A syringe lying on the base of a model crane turns it through a crank. Two equal flat plates, one over the other, tie the plunger to that crank; design the plate. Datum: a point on the plunger's axis, x away from the syringe, the turning axis on the −y side.

- The thumb disc is 12.5 mm across and 1.4 mm thick, with its middle at x = −9.5. The plunger before it is a cross of ribs 0.8 mm thick; one rib lies between the plates.
- A nylon strap, 1.8 × 0.8 mm, passes down through both plates at (0, −5) into the crank. It comes back up outside the crank's end, with its inner face at y = 5.4.
- Force up to 7.5 N pushing and 2.7 N pulling.
- The screw in the kit is 2.3 × 7 mm.
- 40,000 plates a year.

The strap pulls 5 mm to one side of the plunger, so the plate is an L. Toward the turning axis the tail is 9 mm wide, which puts 2.9 mm of wood round the strap's hole. On the other side it is only 4 mm wide, so the returning strap passes it with 1.4 mm to spare.

The hole is 2.2 mm. The strap's corners measure √(1.8² + 0.8²) = 1.97 mm, so it goes through at any angle.

The head, 18 mm wide, holds the thumb disc in a T-slot: a 12.9 × 1.6 mm bar for the disc and a 1.6 mm stem for the rib that stands across the plates. One screw in a drilled 1.6 mm hole threads into both plates and keeps them 0.8 mm apart, the thickness of the rib between them.

The outline is cut by laser from 3 mm plywood, and the same plate serves above and below.

The part in OpenSCAD (millimetres):

```openscad
// Slew clamp. Its tail is widened toward the turntable, and has its eye there.

$fn = 96;

PLY = 3;
PILOT_D = 1.6;
PIN_HOLE = 2.2;
THUMB_T = 1.4;
RAM_THUMB_D = 12.5;
THUMB_SLOT = 1.6;
SEAT_PLAY = 0.4;
EYE_INSET = 5;
CORNER_R = 2;
CLAMP_SLOT = 9.5;
CLAMP_SCREW = 5.7;
CLAMP_BACK = 13.5;
CLAMP_HEAD_L = 9;
CLAMP_HEAD_W = 18;
CLAMP_TAIL_W = 8;
eps = 0.01;

module rounded_rectangle(size, r) {
    offset(r = r) offset(delta = -r) square(size);
}

module outline() {
    tail_l = CLAMP_BACK + CLAMP_TAIL_W / 2;

    translate([-CLAMP_BACK, -CLAMP_HEAD_W / 2])
        rounded_rectangle([CLAMP_HEAD_L, CLAMP_HEAD_W], CORNER_R);
    translate([-CLAMP_BACK, -CLAMP_TAIL_W / 2])
        rounded_rectangle([tail_l, CLAMP_TAIL_W], CORNER_R);
    translate([-CLAMP_BACK, -CLAMP_HEAD_W / 2])
        rounded_rectangle([tail_l, CLAMP_HEAD_W / 2], CORNER_R);
}

module clamp() {
    thumb_w = RAM_THUMB_D + SEAT_PLAY;

    linear_extrude(PLY)
        difference() {
            outline();
            translate([-CLAMP_BACK - eps, -THUMB_SLOT / 2])
                square([CLAMP_BACK - CLAMP_SLOT + eps, THUMB_SLOT]);
            translate([-CLAMP_SLOT + THUMB_T / 2 - THUMB_SLOT, -thumb_w / 2])
                square([THUMB_SLOT, thumb_w]);
            translate([0, -EYE_INSET])
                circle(d = PIN_HOLE);
            translate([-CLAMP_SCREW, 0])
                circle(d = PILOT_D);
        }
}

clamp();
```
